Gas from a coating chamber enters the main valve through this level tube, which joins the valve's upright barrel to an ISO-K160 flange. From the barrel's axis, the barrel is Ø175 inside and Ø180 outside, of 304 stainless, with a hole in its side that is milled 0.3 mm over the tube's measured size, so Ø159.3 for a tube of exactly 159; the flange has a Ø150 bore and a socket of Ø159.8, 4 mm deep, whose floor lies 130 mm out. A Ø168 valve plate travels up and down past the opening, the air outside presses with 0.101 MPa on a vacuum of 1.3e-6 mbar, the valve may be baked at 120 °C, and the yearly need is 40.

This tube has to pass gas freely, hold off the air and stay out of the plate's way. A 304 stainless tube of Ø159 x 2.5 fits both hole and socket and only needs sawing and coping. As bought it may be 0.5% or 0.8 mm over or under size: the socket takes any such tube, but the barrel's hole must be milled after the tube is measured. Air pressure loads its wall with 0.101 x 79.5 / 2.5 = 3.2 MPa. The wall is as thick as the barrel's, so both edges melt alike in the weld, and the 154 mm bore is wider than the flange's 150, so the tube doesn't narrow the way.

The inner end is coped to Ø175, flush with the barrel's bore. The plate passes only 3.5 mm from that bore, and a tube standing further in could catch it. The cope makes the tube 42.5 mm long at top and bottom and 93.5 mm at its sides. A square end short enough to clear the plate would miss the barrel's wall at the sides.

The part in CadQuery (millimetres):

```python
"""Valve branch. z = 0 is its end in the flange's socket; the barrel's axis runs along y at z = -130."""

import cadquery as cq

ISO_T = 12
ISO_TUBE = 159
ISO_REACH = 138
SOCKET = 4
WALL = 2.5
BRANCH_REACH = ISO_REACH - ISO_T + SOCKET
BARREL_D = 180
BARREL_BORE = BARREL_D - 2 * WALL

d = ISO_TUBE
reach = BRANCH_REACH
saddle = BARREL_BORE

port = cq.Workplane("XY").circle(d / 2).circle(d / 2 - WALL).extrude(-reach)
barrel = cq.Workplane("XZ", origin=(0, 0, -reach)).circle(saddle / 2).extrude(d, both=True)

result = port.cut(barrel)
```
